This piece lengthens a robot's forearm by 200 mm and carries the wrist's reducer. Weight here loads every motor behind it.

- Datum: the forearm's end face, on its axis. The face has a 120 mm bore, 6 mm deep, and twelve M12 threads, 26 mm deep, on a 150 mm circle.
- At 200 mm sits the reducer: flange 220 mm across, spigot 182 mm across and 45 mm long, twelve M8 screws on a 201 mm circle.
- A turning shaft of 55 mm runs through the middle.
- Worst load: 7.2 kN across the axis, 720 mm ahead of the datum, and 2,500 N m of twist.
- The outside should have nothing for hoses to catch on.
- Needed: 400 a year.

Bending at the forearm's face is 7.2 kN x 0.72 m = 5.2 kN m. A tube 220 mm across with 11 mm walls takes it at about 14 MPa, so A356 is strong enough and keeps the weight down. It is sand-cast round one core, and its round seats are turned.

To keep the outside smooth, the twelve M12 bolts sit inside. They go in through the reducer's 182 mm seat: bolt circle plus washer is 150 + 24 = 174 mm, so they pass. Each washer has a spot face, which leaves 20 mm of flange under it.

A 5 mm pilot centres the piece in the forearm. At the front the wall thickens inward to 19 mm round the reducer's seat, to make room for the M8 threads. Behind that seat the hollow widens to 198 mm, which clears the rest of the spigot. The rear flange has a 104 mm bore for the shaft.

CAD program (FreeCAD, mm):

```python
"""Arm extension. X runs forward along the forearm's axis; the datum, the forearm's end face, lies at x = 580."""

import math
import FreeCAD as App
import Part
from FreeCAD import Vector

X = Vector(1, 0, 0)
CLEARANCE = {3: 3.2, 4: 4.5, 5: 5.5, 6: 6.6, 8: 9, 10: 11, 12: 13.5, 16: 17.5, 20: 22, 24: 26}
SEAT_PLAY = 0.15
WASHERS = {8: (8.4, 16, 1.6), 12: (13, 24, 2.5)}
LEAD_IN = 0.8
SPOT_FACE = 2


def polar(radius, angle):
    return radius * math.cos(math.radians(angle)), radius * math.sin(math.radians(angle))


def ring(x, circle, count, start=0.5):
    """The points of a bolt circle."""
    return [Vector(x, *polar(circle / 2, (k + start) * 360 / count)) for k in range(count)]


RV4_SPIGOT_D = 182
RV4_CASE_BOLTS = (201, 12, 8)
PILOT_L = 5  # length of the pilot that centres the piece in the forearm
ARM_X = (-215, 580)
NOSE_BORE = 104
NOSE_PILOT_D = 120
EXTENSION_L, EXTENSION_D, EXTENSION_FLANGE_T = 200, 220, 20
EXTENSION_HOLES = ring(ARM_X[1] + EXTENSION_FLANGE_T, 150, 12)
A4_SEAT_X = ARM_X[1] + EXTENSION_L
A4_CASE_HOLES = ring(A4_SEAT_X, *RV4_CASE_BOLTS[:2])


def drill(points, out, d, depth):
    """Cylinders that enter at points, against out."""
    return [Part.makeCylinder(d / 2, depth, p, -out) for p in points]


def turn(profile):
    """Revolves (radius, x) points about the X axis."""
    points = [Vector(x, radius, 0) for radius, x in profile]
    face = Part.Face(Part.makePolygon(points + points[:1]))
    return face.revolve(Vector(0, 0, 0), X, 360)


def extension_room():
    """The hollow's profile, (radius, x)"""
    floor, pilot = ARM_X[1] + EXTENSION_FLANGE_T + SPOT_FACE, RV4_SPIGOT_D / 2
    return [(0, ARM_X[1] - 60), (NOSE_BORE / 2, ARM_X[1] - 60), (NOSE_BORE / 2, floor), (88, floor), (99, floor + 14), (99, A4_SEAT_X - 40), (92, A4_SEAT_X - 30),
            (pilot, A4_SEAT_X - 30), (pilot, A4_SEAT_X - LEAD_IN), (pilot + LEAD_IN, A4_SEAT_X), (pilot + LEAD_IN, A4_SEAT_X + 60), (0, A4_SEAT_X + 60)]


pilot, x0 = (NOSE_PILOT_D - SEAT_PLAY) / 2, ARM_X[1]
extension = turn([(0, x0 - PILOT_L), (pilot, x0 - PILOT_L), (pilot, x0), (EXTENSION_D / 2, x0), (EXTENSION_D / 2, A4_SEAT_X), (0, A4_SEAT_X)])
extension = extension.cut(turn(extension_room()))
# Room for the screw heads
extension = extension.cut(drill(EXTENSION_HOLES, -X, WASHERS[12][1] + 1, SPOT_FACE))
extension = extension.cut(drill(EXTENSION_HOLES, X, CLEARANCE[12], EXTENSION_FLANGE_T))
extension = extension.cut(drill(A4_CASE_HOLES, X, RV4_CASE_BOLTS[2], 18))

result = extension
Part.show(result)
```
